A 235 kg traction battery slides sideways into its bay on four rollers. I need the rail that holds the roller spindles at one end; a truck has two, so 600 a year.

The bay's two bulkheads are 212 mm apart, and a rail is welded to each. The rollers are 176 long and 40 in diameter, centred between the bulkheads. Their plain spindles are 16 in diameter and 206 long. Spindle centres lie 110 above the floor, at 95 and 285 either side of the truck's middle. The battery's underside runs at 130 and passes over the rails. The side walls are 700 apart.

While the battery goes in, a single roller may carry all of it, so 1.2 kN on one spindle end. Rollers must lift out without tools.

Open slots answer the last demand: the spindles drop in from above and the battery's weight keeps them there. No nuts or clips are needed.

The rail is a flat bar shape, 670 × 40 mm, laser-cut from S355 and welded to its bulkhead. A roller leaves (212 − 176) / 2 = 18 mm at each end, so 15 mm of thickness fits with 3 mm of running gap. The spindle then bears on 12 mm of the rail, or 9 if it has moved to the far end: 1,200 N / (9 × 16) = 8 MPa.

Each slot is 16.6 mm wide with a round bottom at 102 mm above the floor, which puts the spindle's centre at 110. Below it 22 mm of steel remain. The top edge at 120 stands 2 mm above the spindle and 10 mm under the battery. The bulkheads hold the spindles endways, with 3 mm of play at each end.

CAD program (CadQuery, mm):

```python
"""Roller rail."""

import cadquery as cq

CUT_PLAY = 0.6  # of a round part in a laser-cut hole
BATTERY_Z = 130
TRAY_ROLLERS = (-285, -95, 95, 285)
TRAY_ROLLER_D = 40
SPINDLE_D = 16
TRAY_Z = BATTERY_Z - TRAY_ROLLER_D / 2
CRADLE_T, CRADLE_HALF, CRADLE_Z = 15, 335, (80, 120)  # the spindles drop into two slotted rails, with 3 of play at each end

slot = SPINDLE_D + CUT_PLAY
rail = (
    cq.Workplane("XZ")
    .moveTo(0, sum(CRADLE_Z) / 2)
    .rect(2 * CRADLE_HALF, CRADLE_Z[1] - CRADLE_Z[0])
    .extrude(CRADLE_T)
    .pushPoints([(x, TRAY_Z - SPINDLE_D / 2 + slot) for x in TRAY_ROLLERS])
    .slot2D(2 * slot, slot, 90)
    .cutBlind(CRADLE_T)
)

result = rail
```
